The barrel carries a plug-in soldering cartridge at 450 °C and keeps its heat from the holder. Heights run from the barrel's lower end.

- Cartridge: collar against that end; spigot 10.9 mm across, 2 mm long; then a 7.5 mm tube, narrowing to a 5.5 mm stem that ends at 63.8.
- Cap nut: M14 × 1, clamping the collar.
- Holder: 14 mm rings at 54.8 to 67.6 and 84 to 88.8; M4 set screw from the left at 62.8.
- Flange plate: turns on the barrel by a 14.1 mm hole at 51.3 to 54.8.
- Wiring unit, from above: 10.8 mm carrier standing at 66.8, with a dog on the right, 3 mm wide and 2.3 deep; below it a 7.9 mm socket down to 49.8.
- Collar: M12 × 1, entering 4.3 mm at the top, at 89.8.

A 25 N knock can hit the tip, 21.2 mm below the end. We need 400 a year.

One turned piece of stainless steel 303 keeps cartridge and wiring in line and conducts little heat. The lower bore is 11 mm, which leaves 1.75 mm of air round the cartridge's tube. It ends in a drill-point funnel down to 6.2 mm, which guides the stem into its socket.

From above, an 11 mm bore stops at 66.8 and leaves a ledge for the carrier. An 8 mm bore below it takes the socket, with 0.5 mm free under it. A milled slot 3.2 mm wide takes the dog. The M12 thread is 9 mm deep, so the collar can't bottom in it.

Outside, a 15.6 mm rim hangs on the upper ring, and a milled flat takes the set screw, which stops the barrel turning under the nut. The thinnest wall is 0.8 mm, in the relief behind the M14 thread. A knock puts 25 N × 29 mm / 82 mm³ = 9 MPa there.

CAD program (CadQuery, mm):

```python
"""Barrel, built up from its lower end.

Sizes that end in _Z, BARREL_TOP and SOCKET_FLOOR run from the cartridge's tip, 21.2 below that end.
"""

from math import radians, tan
import cadquery as cq

BREAK = 0.3  # broken edges and small lead-ins
LEAD = 0.5  # lead-in of the socket's bore
PLAY = 0.03  # off the shaft of a close sliding fit
POINT = tan(radians(31))  # depth of a drill's point for each mm of radius
FLANGE_Z = 72.5
FLANGE_T = 3.5
HOLDER_Z = FLANGE_Z + FLANGE_T
HOLDER_H = 34
SET_Z = 84
NUT_Z = 16.5
NUT_WALL = 1.5
NOSE_FLANGE_T = 1.2
TIP_COLLAR_T = 2
TIP_COLLAR_Z = NUT_Z + NUT_WALL + NOSE_FLANGE_T
BARREL_Z, BARREL_D = TIP_COLLAR_Z + TIP_COLLAR_T, 14
RIM_Z, RIM_D, RIM_T = HOLDER_Z + HOLDER_H, 15.6, 1  # the barrel runs through the holder, and its rim rests on the upper ring
BARREL_TOP = RIM_Z + RIM_T
BARREL_L = BARREL_TOP - BARREL_Z
NUT_PITCH = 1
NUT_THREAD = 5.5
BARREL_BORE, BARREL_BORE_Z, BARREL_THROAT = 11, 65, 6.2  # the air gap ends in a funnel that leads the cartridge to its socket
BARREL_FLAT, BARREL_FLAT_L = 6.4, 5  # for the set screw, which takes the nut's torque
SOCKET_BORE = 8
SOCKET_Z = 71
SOCKET_FLOOR = SOCKET_Z - 0.5  # the socket hangs clear of the floor of its bore
PLUG_D = 12
PLUG_PITCH = 1
SPIGOT_TAP = 9
CARRIER_Z = 88
KEY_PLAY = 0.2
DOG_W = 3
DOG_SLOT_W, DOG_SLOT_R, DOG_SLOT_Z = DOG_W + KEY_PLAY, 1.3, (CARRIER_Z - 4, CARRIER_Z + 1.5)  # through the barrel's wall, at the ledge


def round_piece(*points):
    """A round piece, from the diameters and heights of its half section."""
    half = cq.Workplane("XZ").polyline([(d / 2, z) for d, z in points]).close()
    return half.revolve(360, (0, 0, 0), (0, 1, 0))


def relief(d, pitch):
    """Diameter of the relief behind a male thread."""
    return round(d - 1.4 * pitch, 1)


root, d = relief(BARREL_D, NUT_PITCH), BARREL_D - PLAY
neck, end, rim = NUT_THREAD + 2 * NUT_PITCH, BARREL_BORE_Z - BARREL_Z, RIM_Z - BARREL_Z
ledge, floor = CARRIER_Z - BARREL_Z, SOCKET_FLOOR - BARREL_Z

air_gap = round_piece(
    (0, 0),
    (BARREL_BORE + 2 * BREAK, 0),
    (BARREL_BORE, BREAK),
    (BARREL_BORE, end),
    (0, end + POINT * BARREL_BORE / 2),
)
socket = round_piece(
    (0, floor),
    (SOCKET_BORE, floor),
    (SOCKET_BORE, ledge - LEAD),
    (SOCKET_BORE + 2 * LEAD, ledge),
    (0, ledge),
)
dog_slot = (
    cq.Workplane("YZ", origin=(0, 0, sum(DOG_SLOT_Z) / 2 - BARREL_Z))
    .rect(DOG_SLOT_W, DOG_SLOT_Z[1] - DOG_SLOT_Z[0])
    .extrude(BARREL_D)
    .edges("|X")
    .fillet(DOG_SLOT_R)
)
flat = (
    cq.Workplane("XY")
    .box(BARREL_D, BARREL_D, BARREL_FLAT_L)
    .translate((-BARREL_FLAT - BARREL_D / 2, 0, SET_Z - BARREL_Z))
)

barrel = (
    round_piece(
        (0, 0),
        (root, 0),
        (BARREL_D, (BARREL_D - root) / 2),
        (BARREL_D, NUT_THREAD),
        (root, NUT_THREAD),
        (root, neck),
        (d, neck),
        (d, rim),
        (RIM_D, rim),
        (RIM_D, BARREL_L),
        (0, BARREL_L),
    )
    .faces(">Z")
    .workplane()
    .cboreHole(BARREL_THROAT, PLUG_D, SPIGOT_TAP)
    .faces(">Z")
    .workplane()
    .hole(PLUG_D - PLUG_PITCH, BARREL_TOP - CARRIER_Z)
    .cut(air_gap)
    .cut(socket)
    .cut(dog_slot)
    .cut(flat)
)

result = barrel
```
